The turning body of a welding robot joins the base joint to the shoulder. Positions are from the centre of its underside. Below hangs a reducer with a 260 mm case, 200 mm pilot and eight M12 screws on a 232 mm circle. Its input gear, 184 mm across, lies 7 to 23 mm up and meshes with a 54 mm pinion 115 mm off the axis, whose motor stands on a face 57 mm up. The shoulder axis is 150 mm forward and 220 mm up. Its reducer (238 mm case, 180 mm pilot, twelve M10 on 212 mm) seats 40 mm to the right, and its motor 8 mm to the left. Both motors have 110 mm pilots and M8 screws on 145 mm. The shoulder's peak is 3.7 kN m. At the ends of travel a 50 mm buffer lands with up to 20 kN, centred 41 mm behind and 155 mm up, or 235 mm in front and 37 mm up; it reaches from 64 to 108 mm to the right. On the turning axis the input gear's 100 mm bearing lies 26 to 36 mm up, and an 85 mm seal 38 to 48 mm up, round a 65 mm cable tube. A stop dog bolts to the back, 136 mm behind, with two M12 30 mm up and 40 mm apart. A wire spool's bracket bolts to the left side, 188 mm out, with two M12 30 mm up, 32 and 72 mm forward. The motors' cover is held by three M6. 800 a year.

One casting has to hold two drives square to each other and take blows from the end stops. I choose ductile iron: it stands shock better than grey iron, and weight so near the turning axis costs the drive little.

The underside is bored 200 mm wide and 25 mm deep as a gear room. A 58 mm bore from the motor's face breaks into it and clears the pinion by 2 mm. The shoulder reducer sits 36 mm deep in a round recess, with its motor on the back of the same wall, so both are centred on one axis.

Two cast lugs meet the buffer. The rear one, 40 by 32 mm, is milled off 130 mm up, one buffer radius below the landing point, and takes 20 kN at 16 MPa. The front one is faced 210 mm forward. It reaches 100 mm to the right, like the rear one, and catches 36 of the buffer's 44 mm; if it ended at 88 mm, it would catch only 24. Cored pockets keep the shoulder from becoming a solid lump.

At the back, the stop dog's right-hand thread passes over the end of a reducer screw's hole. Tapped 24 mm deep for a 75 mm screw, that hole would end 27.5 mm up, and the dog's thread, whose underside is 24 mm up, would cut 3.5 mm into it. So I tap the reducer's eight holes 17 mm deep: their drill ends 20.5 mm up, which leaves 3.5 mm of iron between the two holes. I ask the reducer's designer for M12 screws 70 mm long instead of 75. Of these, 55 mm lie in the reducer and 15 mm in the thread, 1.25 times the diameter, which is enough in ductile iron. A 75 mm screw must not be used here: it would jam at the end of the thread before it clamps.

CAD program (CadQuery, mm):

```python
"""Turret. The origin lies on the turning axis (J1), 305 mm below the underside; x points forward, y to the left, z up. J2 is the shoulder."""

import math
import cadquery as cq

SIDES = {"+x": (1, 0, 0), "-x": (-1, 0, 0), "+y": (0, 1, 0), "-y": (0, -1, 0), "+z": (0, 0, 1), "-z": (0, 0, -1)}


def point(axis, level, u, v):
    """The point at that level along an axis; u and v are the two other coordinates, in the order x, y, z."""
    return cq.Vector(*{"x": (level, u, v), "y": (u, level, v), "z": (u, v, level)}[axis[-1]])


def polar(radius, angle, centre=(0, 0)):
    return centre[0] + radius * math.cos(math.radians(angle)), centre[1] + radius * math.sin(math.radians(angle))


def bearing_of(a, b):
    """The angle at which b lies, seen from a."""
    return math.degrees(math.atan2(b[1] - a[1], b[0] - a[0]))


def swung(spot, angle, centre):
    """Where a spot (x, z) of a link lies in the link before it, at that angle of their joint."""
    return polar(math.hypot(*spot), bearing_of((0, 0), spot) - angle, centre)


def circle_of(radius, count, start=0, centre=(0, 0)):
    return [polar(radius, start + 360 * k / count, centre) for k in range(count)]


def place(side, level, spot=(0, 0), angle=0):
    """A place on a face that looks to that side: its z stands out of the face, and its x lies at the angle."""
    return cq.Location(cq.Plane(point(side, level, *spot), point(side, 0, *polar(1, angle)), SIDES[side]))


def on(side, level, spots):
    return [place(side, level, spot) for spot in spots]


def box(u0, u1, v0, v1, r=0):
    """Corners (u, v, radius) of a rectangle."""
    return [(u0, v0, r), (u1, v0, r), (u1, v1, r), (u0, v1, r)]


J2_AT = (150, 525)
TRAVEL = {"J2": (-100, 160)}
OVERRUN = 2  # J1, J2 and J3 meet their stops this far beyond each end of the travel
STOPS = {joint: (low - OVERRUN, high + OVERRUN) for joint, (low, high) in TRAVEL.items()}
PITCH = {6: 1.0, 8: 1.25, 10: 1.5, 12: 1.75}
CLEARANCE = {6: 6.6}
PLUG_PITCH = {10: 1.0}
STOCK = 3  # machining stock on castings
LEAD_IN = 0.5  # chamfer on seats, spigots and shaft ends
SLIP = 0.04  # a spigot is this much under its bore
MOTORS = {"large": dict(pilot=110, circle=145)}
REDUCERS = {
    "J1": dict(case_bolts=(116, 8, 12)),
    "J2": dict(case=238, carrier=180, case_bolts=(106, 12, 10)),
}
REDUCER_PILOT = 6


def bolt_spots(joint, which, centre=(0, 0), turn=0):
    radius, count, _ = REDUCERS[joint][which]
    return circle_of(radius, count, turn + 180 / count, centre)


def motor_spots(size, centre=(0, 0), turn=0):
    return circle_of(MOTORS[size]["circle"] / 2, 4, turn + 45, centre)


TABLE_Z, TABLE_TOP = 305, 360
TABLE = [(160, -100, 8), (160, 128, 10), (112, 191, 12), (-128, 191, 30), (-152, 120, 40), (-138, -55, 100), (-58, -136, 100), (52, -136, 60), (92, -100, 10)]
SHOULDER_FACE, SHOULDER_RIM = -76, 55
SHOULDER_BOSS = [(38, 312, 3), (160, 312, 3), (196, 392, 30), (277, 472, 110), (277, 578, 110), (203, 652, 110), (97, 652, 110), (23, 578, 110), (23, 470, 110), (38, 420, 60)]
SHOULDER_SHELL = [(42, 312, 3), (160, 312, 3), (202, 388, 30), (257, 478, 25), (257, 590, 18), (241, 607, 18), (66, 607, 18), (45, 586, 18), (44, 470, 110), (42, 420, 60)]
SEAM = [(SHOULDER_RIM, 700), (SHOULDER_RIM, 520), (122, 364), (122, 300)]  # between turret and cover, as (y, z)
J1_MODULE, J1_TEETH = 2, (25, 90)
J1_MOTOR_ANGLE = 120
J1_MOTOR_AT = polar(J1_MODULE * sum(J1_TEETH) / 2, J1_MOTOR_ANGLE)
J1_MOTOR_Z = 362
J1_BEARING_Z = 331
J1_SEAL_Z = 343
J2_CASE_Y, J2_MOTOR_Y = -40, 8
J2_REDUCER = place("-y", J2_CASE_Y, J2_AT)
J1_CASE_SCREWS = on("-z", TABLE_Z - 55, bolt_spots("J1", "case_bolts", turn=J1_MOTOR_ANGLE))
J2_CASE_SCREWS = on("-y", J2_CASE_Y - 49, bolt_spots("J2", "case_bolts", J2_AT))
J1_MOTOR_SCREWS = on("+z", J1_MOTOR_Z + 14, motor_spots("large", J1_MOTOR_AT, J1_MOTOR_ANGLE))
J2_MOTOR_SCREWS = on("+y", J2_MOTOR_Y + 14, motor_spots("large", J2_AT))
TURRET_EYE = place("+z", 653, (150, -22), 120)  # lifts base and turret alone, 160 kg; the whole robot is slung from the base
DOG_FACE, DOG_T, DOG_W = -136, 15, 84
DOG_SCREWS = on("-x", DOG_FACE - DOG_T, [(y, 335) for y in (-20, 20)])
BUFFER_D = 50
J2_BUFFER_AT = (-24, 200)
BACK_STOP, FRONT_STOP = (swung(J2_BUFFER_AT, angle, J2_AT) for angle in STOPS["J2"])  # where the buffer lands
BACK_LUG, BACK_LUG_TOP = box(-62, -22, -100, -68, 6), BACK_STOP[1] - BUFFER_D / 2
FRONT_LUG, FRONT_LUG_FACE = box(-100, -53, TABLE_Z + 6, TABLE_TOP + 8, 4), FRONT_STOP[0] - BUFFER_D / 2
TURRET_PLUGS = [*on("+z", TABLE_TOP - 2, [polar(88, a) for a in (185, 215)]), place("+y", -2, polar(77, -90, J2_AT))]  # grease in and out
TURRET_TOOLING = on("+z", TABLE_TOP, [(100, 165), (-128, -48), (70, -105)])  # clamping holes
COVER_LUGS = [(238, 80, 530), (204, 116, 440)]  # face x, y, z
COVER_FRONT_SCREWS = [place("+x", x + 9, (y, z)) for x, y, z in COVER_LUGS]
TABLE_SIDE = 188
COVER_SIDE_SCREWS = on("+y", TABLE_SIDE + 7, [(-88, 342)])
SPOOL_FOOT_SCREWS = on("+y", TABLE_SIDE + 6, [(x, 335) for x in (32, 72)])
ARM_HUB_R = 127
MARK_D, MARK_DEPTH = 3, 1.5
ZERO_MARK = place("+x", J2_AT[0] + ARM_HUB_R, (SHOULDER_FACE + 8, J2_AT[1]))
MAST_CLIP = place("+y", J2_MOTOR_Y, (44, 500), 180)
TABLE_CLIP = place("+z", TABLE_TOP + 2, (22, -118), 180)


def outline(axis, level, runs):
    """A wire from (start, middle, end) arcs, or single corners, joined by straight lines."""
    runs = [[point(axis, level, *p) for p in run] for run in runs]
    edges = []
    for run, after in zip(runs, runs[1:] + runs[:1]):
        if len(run) == 3:
            edges.append(cq.Edge.makeThreePointArc(*run))
        edges.append(cq.Edge.makeLine(run[-1], after[0]))
    return cq.Wire.assembleEdges(edges)


def section(axis, level, corners, inset=0):
    """A wire across an axis through corners (u, v, radius), counter-clockwise, drawn in by inset."""
    runs = []
    for before, corner, after in zip(corners[-1:] + corners[:-1], corners, corners[1:] + corners[:1]):
        way_in = bearing_of(before, corner)
        turn = (bearing_of(corner, after) - way_in + 180) % 360 - 180
        half, hand = math.radians(turn / 2), math.copysign(1, turn)
        tip = polar(inset / math.cos(half), way_in + turn / 2 + 90, corner)
        if len(corner) == 2 or not corner[2]:
            runs.append([tip])
            continue
        r = max(corner[2] - hand * inset, corner[2] / 2)
        centre = polar(r / math.cos(half), way_in + turn / 2 + 90 * hand, tip)
        runs.append([polar(r, way_in - 90 * hand + turn * k, centre) for k in (0, 0.5, 1)])
    return outline(axis, level, runs)


def prism(axis, start, end, corners, inset=0):
    return cq.Solid.extrudeLinear(section(axis, start, corners, inset), [], point(axis, end - start, 0, 0))


def tapered(axis, corners, rows):
    """A drafted body: the outline at each (level, inset) of the rows."""
    return cq.Solid.makeLoft([section(axis, level, corners, inset) for level, inset in rows], True)


def turned(profile, at):
    """Revolves corners (radius, z) about the z of a place."""
    return cq.Workplane("XZ").polyline(profile).close().revolve(360, (0, 0), (0, 1)).val().moved(at)


def cylinders(places, d, depth, start=0):
    """A flat-ended cylinder at each place, from start to depth below it."""
    cylinder = cq.Workplane("XY", origin=(0, 0, -start)).circle(d / 2).extrude(start - depth).val()
    return cq.Workplane("XY").newObject([cylinder.moved(at) for at in places])


def seats(at, *steps):
    """Coaxial bores (diameter, depth below the place), each narrower than the last, with a lead-in at each mouth."""
    profile, top = [(0, 20), (steps[0][0] / 2 + LEAD_IN, 20)], 0
    for d, depth in steps:
        profile += [(d / 2 + LEAD_IN, -top), (d / 2, -top - LEAD_IN), (d / 2, -depth)]
        top = depth
    return turned(profile + [(0, -top)], at)


def o_ring_seat(pilot, cord=3):
    """The step round a pilot that squeezes its O-ring by 20%, and is filled to three quarters."""
    return round(pilot + 2.7 * cord, 1), 0.8 * cord


def tapped(places, size, depth, grip=0):
    """Tapped holes that begin grip below the screws' heads; the tap drill runs two pitches further."""
    top, core = -grip + 0.5, (size - PITCH[size]) / 2
    end = -grip - depth
    profile = [(0, top), (size / 2, top), (size / 2, end), (core, end), (core, end - 2 * PITCH[size]), (0, end - 2 * PITCH[size])]
    return cq.Workplane("XY").newObject([turned(profile, at) for at in places])


def skim(side, level, corners, depth=12):
    """What milling a face takes off: all that stands beyond the level, inside the outline."""
    return prism(side[1], level, level + (depth if side[0] == "+" else -depth), corners)


ALL_OVER = box(-1200, 1200, -1200, 1200)


def turret_casting():
    rows = [(SHOULDER_FACE - STOCK, SHOULDER_BOSS, 2), (SHOULDER_FACE + 4, SHOULDER_BOSS, 0), (-36, SHOULDER_BOSS, 0.8), (SHOULDER_RIM, SHOULDER_SHELL, 0), (120, SHOULDER_SHELL, 1.3)]
    shoulder = cq.Workplane(obj=cq.Solid.makeLoft([section("y", *row) for row in rows], True))
    table = cq.Workplane(obj=tapered("z", TABLE, [(TABLE_Z + 2, 1), (TABLE_TOP, 0)])).faces("<Z").edges().fillet(3)
    part = (
        shoulder
        .cut(prism("x", -50, 300, [*[(y, z, 40 if z == 520 else 0) for y, z in SEAM], (200, 300), (200, 700)]))
        .cut(tapered("y", [(-20, 350, 0), (164, 350, 8), (245, 482, 14), (245, 596, 16), (-20, 596, 0)], [(0, 0), (130, -1)]))  # motor pocket
        .union(table)
        .union(tapered("x", FRONT_LUG, [(138, -2), (FRONT_LUG_FACE + STOCK, 0)]))
        .union(tapered("z", BACK_LUG, [(TABLE_TOP - 5, -2), (BACK_LUG_TOP + STOCK, 0)]))
        .union(cylinders([place("-z", TABLE_Z - STOCK)], 262, 10))
        .union(prism("z", TABLE_TOP - 5, J1_MOTOR_Z + STOCK, [(*p, 24) for p in circle_of(92, 4, J1_MOTOR_ANGLE + 45, J1_MOTOR_AT)]))
        .union(prism("y", -2, J2_MOTOR_Y + STOCK, [(*p, 14) for p in circle_of(86, 4, 45, J2_AT)]))
        .union(cylinders([MAST_CLIP, TABLE_CLIP], 22, 12, -STOCK))
        .union(tapered("y", box(135, 165, 632, 657, 5), [(SHOULDER_FACE + 4, 0), (-7, 1.3)]))  # pad for the lifting eye
    )
    for x, y, z in COVER_LUGS:
        part = part.union(prism("y", -2, y + 11, box(x - 16, x + STOCK, z - 12, z + 12, 3)))
    return (
        part
        .cut(prism("y", -58, 1, [(58, TABLE_TOP, 8), (158, TABLE_TOP, 8), (170, 392, 8), (58, 412, 8)]))  # cored out
        .cut(cylinders([place("-z", TABLE_Z)], 194, 22, -10))
        .cut(cylinders([J2_REDUCER], 232, -STOCK, -50))
        .cut(cylinders([J2_REDUCER], 168, 26, -10))
        .cut(cylinders([J2_REDUCER], 96, 60))
    )


def make_turret():
    pilot, sunk, (groove, groove_depth) = MOTORS["large"]["pilot"], J2_CASE_Y - SHOULDER_FACE, o_ring_seat(REDUCERS["J2"]["carrier"])
    part = (
        turret_casting()
        .cut(skim("-z", TABLE_Z, ALL_OVER))
        .cut(cylinders([place("-y", SHOULDER_FACE, J2_AT)], 290, 0, -6))
        .cut(skim("-y", SHOULDER_FACE, box(10, 260, TABLE_TOP + 20, 500), 6))
        .cut(seats(place("-z", TABLE_Z), o_ring_seat(200), (200, 25), (100 + SLIP, J1_BEARING_Z + 10 - TABLE_Z), (93, J1_SEAL_Z - TABLE_Z), (85, J1_SEAL_Z + 10 - TABLE_Z), (68, 60)))
        .cut(skim("+z", J1_MOTOR_Z, [(*p, 24) for p in circle_of(93, 4, J1_MOTOR_ANGLE + 45, J1_MOTOR_AT)]))
        .cut(seats(place("+z", J1_MOTOR_Z, J1_MOTOR_AT), o_ring_seat(pilot), (pilot, 8), (58, 52)))
        .cut(seats(place("-y", SHOULDER_FACE, J2_AT), (REDUCERS["J2"]["case"] + 1, sunk), (groove, sunk + groove_depth), (REDUCERS["J2"]["carrier"], sunk + REDUCER_PILOT + 1)))
        .cut(skim("+y", J2_MOTOR_Y, [(*p, 14) for p in circle_of(91, 4, 45, J2_AT)]))
        .cut(cylinders([place("+y", J2_MOTOR_Y, J2_AT)], *o_ring_seat(pilot)))
        .cut(seats(place("+y", J2_MOTOR_Y - groove_depth, J2_AT), (pilot, 24 - groove_depth)))
        .cut(tapped(J1_CASE_SCREWS, 12, 17, 55))  # for screws 70 long; one hole ends just under a thread of the stop dog
        .cut(tapped(J2_CASE_SCREWS, 10, 20, 49))
        .cut(tapped(J1_MOTOR_SCREWS + J2_MOTOR_SCREWS, 8, 14, 14))
        .cut(cylinders([TURRET_EYE], 26, 0, -6))
        .cut(tapped([TURRET_EYE], 10, 21))
        .cut(prism("x", FRONT_LUG_FACE, FRONT_LUG_FACE + STOCK + 1, FRONT_LUG, -2))
        .cut(prism("z", BACK_LUG_TOP, BACK_LUG_TOP + STOCK + 1, BACK_LUG, -2))
        .cut(prism("z", TABLE_Z, TABLE_TOP + 1, box(DOG_FACE - 30, DOG_FACE, -DOG_W - 10, DOG_W / 2 + 10, 10)))  # seat of the stop dog
        .cut(tapped(DOG_SCREWS, 12, 23, DOG_T))
        .cut(turned([(0, -MARK_DEPTH), (MARK_D / 2, 0.3 * MARK_D - MARK_DEPTH), (MARK_D / 2, 1), (0, 1)], ZERO_MARK))
        .cut(cylinders([MAST_CLIP], 24, 0, -6))
        .cut(cylinders([TABLE_CLIP, *TURRET_PLUGS], 24, 0, -4))
        .cut(tapped([MAST_CLIP, TABLE_CLIP], 6, 12))
        # grease ways with a thread for a plug
        .cut(cylinders(TURRET_PLUGS, 10, 14))
        .cut(cylinders(TURRET_PLUGS, 10 - PLUG_PITCH[10], 32))
    )
    for x, y, z in COVER_LUGS:
        part = part.cut(skim("+x", x, box(y - 12, y + 14, z - 14, z + 14), STOCK + 1))
    return (
        part
        .cut(tapped(COVER_FRONT_SCREWS, 6, 10, 9))
        .cut(skim("+y", TABLE_SIDE, ALL_OVER))
        .cut(cylinders(TURRET_TOOLING, CLEARANCE[6], 60))
        .cut(tapped(COVER_SIDE_SCREWS, 6, 12, 7))
        .cut(tapped(SPOOL_FOOT_SCREWS, 12, 24, 6))
    )


result = make_turret()
```
